We need the end bracket that fixes a low-profile PCIe card to a server's rear panel and lets cooling air out. Datum, mm: x from the board's end, y from its finger tips, z from its top face.

- Board: 1.57 thick, with 3.2 holes at (7.5, 9.1) and (7.5, 53.3) for M3 x 4 screws from above, 0.5 N m. Room below it: 2.67.
- Panel standard: 0.86 sheet; outer face x -1.9; width 18.42 about z 6.38.
- Flange: underside y 68.08, 11.84 outward, offset 3.18 in +z. Screw notch 4.42 wide, 6.35 out, centred on z 14.3, open to +z. Peg notch 3.05 x 5.08 at z 7.
- Tongue: 10.19 wide, 7.74 long, cranked 5° outward, tip 79.2 from the flange's underside.

Narrowest punch 0.9. Yearly need: 20,000.

The panel fixes the outline, so the free choices are the threads, the vents and the metal. DC01 steel draws and bends well, and a progressive die suits 20,000 a year. Nickel plating follows tumbling.

Two ears, 8.4 mm wide, fold under the board. At 0.5 N m an M3 screw pulls about 0.5 / (0.2 x 0.003) = 830 N. Over the thread cylinder of plain 0.86 mm sheet that is 103 MPa of shear, about where soft steel starts to yield. A collar drawn 1 mm below the ear lengthens the thread to 1.86 mm and brings the shear down to 48 MPa. It still fits the 2.67 mm of room.

Reliefs 0.9 mm wide, the narrowest punch, free both sides of each ear so that the bend does not tear the plate. The ear and flange bends have a 0.5 mm inside radius.

Two rows of eleven 4.8 mm square vents open about 504 mm². Their 1.1 mm webs are wider than the sheet is thick, which the punches need.

The model, in CadQuery:

```python
"""Bracket."""

from math import radians
import cadquery as cq

BOARD_T = 1.57
KEY_X = 57.15
SCREW_X = 7.5
SCREW_YS = (9.1, 53.3)
SCREWS = [(SCREW_X, y) for y in SCREW_YS]
SHEET, BEND_R = 0.86, 0.5
FACE_X = KEY_X - 59.05
BRACKET_L, BRACKET_W, BRACKET_MID = 79.2, 18.42, 6.38
FLANGE_Y, FLANGE_L, FLANGE_SHIFT = 68.08, 11.84, 3.18
FLANGE_R_SMALL, FLANGE_R_LARGE = 1.2, 2.2
NOTCH_W, NOTCH_OUT, NOTCH_Z = 4.42, 6.35, 14.3
PEG_NOTCH_W, PEG_NOTCH_L, PEG_NOTCH_Z = 3.05, 5.08, 7
TONGUE_W, TONGUE_L, TONGUE_R, TONGUE_ANGLE, TONGUE_BEND_R = 10.19, 7.74, 1.9, 5, 2
NECK_L, STAMP_R = 1.7, 0.4
EAR_W = 8.4
RELIEF_W, RELIEF_TOP = 0.9, -0.6  # as wide as the narrowest punch
THREAD, COLLAR_H = 3, 1
VENT, VENT_PITCH, VENT_COUNT, VENT_Y = 4.8, 5.9, 11, 33.6
BRACKET_Z0, BRACKET_Z1 = BRACKET_MID - BRACKET_W / 2, BRACKET_MID + BRACKET_W / 2
TONGUE_Y = FLANGE_Y - BRACKET_L + TONGUE_L
TAPER = (BRACKET_W - TONGUE_W) / 2


def row(count, pitch):
    """Evenly spaced offsets about zero."""
    return [(k - (count - 1) / 2) * pitch for k in range(count)]


def round_corners(body, places, radius):
    """Fillets the edges of a body whose middles lie at the given places."""
    edges = [body.edges(cq.selectors.NearestToPointSelector(place)).val() for place in places]
    return body.newObject(edges).fillet(radius)


inner_x, flange_x = FACE_X + SHEET, FACE_X - FLANGE_L
plate_y, ear_z = FLANGE_Y - BEND_R, -BOARD_T + BEND_R
flange_z0, flange_z1 = BRACKET_Z0 + FLANGE_SHIFT, BRACKET_Z1 + FLANGE_SHIFT
tongue_z0, tongue_z1 = BRACKET_Z0 + TAPER, BRACKET_Z1 - TAPER
neck_y = plate_y - NECK_L

# plate with its vents, and a relief on both sides of each ear
bevels = [(TONGUE_Y + TAPER, BRACKET_Z1), (TONGUE_Y + TAPER, BRACKET_Z0),
          (neck_y - FLANGE_SHIFT, BRACKET_Z0), (neck_y, flange_z0)]
plate = (
    cq.Workplane("YZ", origin=(FACE_X, 0, 0))
    .polyline([(TONGUE_Y, tongue_z0), *bevels[1:], (plate_y, flange_z0), (plate_y, BRACKET_Z1), bevels[0],
               (TONGUE_Y, tongue_z1)])
    .close()
    .extrude(SHEET)
)
plate = round_corners(plate, [(FACE_X + SHEET / 2, y, z) for y, z in bevels], STAMP_R)
plate = (
    plate
    .pushPoints([(y, BRACKET_Z0) for y in SCREW_YS])
    .rect(EAR_W + 2 * RELIEF_W, 2 * (ear_z - BRACKET_Z0))
    .cutBlind(SHEET)
    .pushPoints([(y + dy, BRACKET_Z0) for y in SCREW_YS for dy in row(2, EAR_W + RELIEF_W)])
    .slot2D(2 * (RELIEF_TOP - BRACKET_Z0), RELIEF_W, 90)
    .cutBlind(SHEET)
)
vents = (
    cq.Workplane("YZ", origin=(FACE_X, VENT_Y, BRACKET_MID))
    .rarray(VENT_PITCH, VENT_PITCH, VENT_COUNT, 2)
    .rect(VENT, VENT)
    .extrude(SHEET)
    .edges("|X")
    .fillet(STAMP_R)
)
plate = plate.cut(vents)

# flange, with notches for the chassis screw and the locating peg
root_x = FACE_X - BEND_R
flange_bend = (
    cq.Workplane("XZ", origin=(root_x, plate_y, 0))
    .moveTo(BEND_R, flange_z0)
    .rect(SHEET, BRACKET_Z1 - flange_z0, centered=False)
    .revolve(90, (0, 0, 0), (0, 1, 0))
)
flange = (
    cq.Workplane("XZ", origin=(0, FLANGE_Y, 0))
    .moveTo(flange_x, flange_z0)
    .rect(root_x - flange_x, flange_z1 - flange_z0, centered=False)
    .extrude(-SHEET)
    .pushPoints([(FACE_X - NOTCH_OUT, flange_z1)])
    .slot2D(2 * (flange_z1 - NOTCH_Z) + NOTCH_W, NOTCH_W, 90)
    .cutBlind(-SHEET)
    .pushPoints([(flange_x, PEG_NOTCH_Z)])
    .rect(2 * PEG_NOTCH_L, PEG_NOTCH_W)
    .cutBlind(-SHEET)
)
flange_mid = FLANGE_Y + SHEET / 2
flange = round_corners(flange, [(flange_x, flange_mid, flange_z0), (root_x, flange_mid, flange_z1)], FLANGE_R_LARGE)
flange = round_corners(flange, [(flange_x, flange_mid, flange_z1)], FLANGE_R_SMALL)
flange = round_corners(flange, [(FACE_X - NOTCH_OUT + x, flange_mid, flange_z1) for x in row(2, NOTCH_W)]
                       + [(x, flange_mid, PEG_NOTCH_Z + z) for x in (flange_x, flange_x + PEG_NOTCH_L)
                          for z in row(2, PEG_NOTCH_W)], STAMP_R)

# tongue, cranked outward into the chassis slit
crank_x = FACE_X - TONGUE_BEND_R
tongue_bend = (
    cq.Workplane("XZ", origin=(crank_x, TONGUE_Y, 0))
    .moveTo(TONGUE_BEND_R, tongue_z0)
    .rect(SHEET, TONGUE_W, centered=False)
    .revolve(TONGUE_ANGLE, (0, 0, 0), (0, -1, 0))
)
straight = TONGUE_L - radians(TONGUE_ANGLE) * TONGUE_BEND_R
tongue = (
    cq.Workplane("YZ", origin=(FACE_X, TONGUE_Y - straight / 2, BRACKET_MID))
    .rect(straight, TONGUE_W)
    .extrude(SHEET)
    .faces("<Y")
    .edges("|X")
    .fillet(TONGUE_R)
    .rotate((crank_x, TONGUE_Y, 0), (crank_x, TONGUE_Y, -1), TONGUE_ANGLE)
)

# ears under the board, with drawn and tapped collars
ear_x = inner_x + BEND_R
ear_bends = (
    cq.Workplane("XY", origin=(ear_x, 0, ear_z))
    .pushPoints([(-BEND_R - SHEET / 2, y) for y in SCREW_YS])
    .rect(SHEET, EAR_W)
    .revolve(90, (0, 0, 0), (0, -1, 0))
)
ears = (
    cq.Workplane("XY", origin=(0, 0, -BOARD_T))
    .pushPoints([((ear_x + SCREW_X) / 2, y) for y in SCREW_YS])
    .rect(SCREW_X - ear_x, EAR_W)
    .extrude(-SHEET)
    .pushPoints(SCREWS)
    .circle(EAR_W / 2)
    .extrude(-SHEET)
    .pushPoints(SCREWS)
    .circle((THREAD + SHEET) / 2)
    .extrude(-(SHEET + COLLAR_H))
    .pushPoints(SCREWS)
    .circle(THREAD / 2)
    .cutBlind(-(SHEET + COLLAR_H))
)

result = (
    plate
    .union(flange_bend)
    .union(flange)
    .union(tongue_bend)
    .union(tongue)
    .union(ear_bends)
    .union(ears)
)
```
